Needed: a tie that carries half of a lifting screw's thrust, 18 kN in tension, from the wall at its bearing forward to the side of a welded lift base. One sits on each side of the screw.

Sizes are from the screw's axis sideways, and rearward from the front wall's rear face:

- front wall at 0, with a pivot lug on its other side, 157 to 172 out;
- side cheek's inner face 201 out;
- bearing wall's front face at 90;
- bearing flange, 62 mm radius, from 70 to 90;
- coupling guard's feet at the front wall, out to 70, with screws driven from behind.

Scissor arms sweep past above, so stay within 12 mm over the axis. The tie should grip the bearing wall as near the bearing as it can. 600 a year.

The pull starts beside the bearing and has to end at the lug and the cheek, so the tie runs diagonally. It lies flat at the screw's height: 20 mm plate reaches 10 above the axis, under the arms, and pulls without tipping the wall.

At the bearing wall it is 80 mm wide, from 64 to 144 out, which clears the flange by 2 mm. At the front wall it spans 94 to 201, right behind the lug and clear of the guard's screws. Another 36 mm of its edge lies against the cheek.

The inner edge is hollowed with a 40 mm radius. At least 62 mm of width remains across the pull. The pull slants 60 mm outward over the 90 mm to the lug, so 18 kN along the screw becomes about 22 kN in the tie and gives about 17 MPa; the welds, not the plate, set the size.

It is laser cut from S355 with no holes. The ends are butt welded.

CAD program (CadQuery, mm):

```python
"""Thrust rib."""

import cadquery as cq

CHEEK_X = 201  # inner face of the lift's cheeks
REDUCER_Y = -65
ADAPTER_T = 12
MOTOR_WALL_T = 15
THRUST_WALL_Y = 52
MOTOR_WALL_Y = REDUCER_Y + ADAPTER_T
RIB_X, RIB_Y, RIB_T = 64, MOTOR_WALL_Y + MOTOR_WALL_T, 20


def make_thrust_rib():
    """A diagonal tie at the screw's height, which takes its pull from beside the bearing to the cheek and the lug. Its ends are butt welded."""
    length = THRUST_WALL_Y - RIB_Y
    bend = (RIB_X + 44, length / 2 - 10)
    return (
        cq.Workplane("XY")
        .polyline([(RIB_X + 30, 0), (CHEEK_X, 0), (CHEEK_X, 36), (RIB_X + 80, length), (RIB_X, length), bend])
        .close()
        .extrude(RIB_T)
        .edges("|Z")
        .edges(cq.selectors.NearestToPointSelector((*bend, RIB_T / 2)))
        .fillet(40)
    )


result = make_thrust_rib()
```
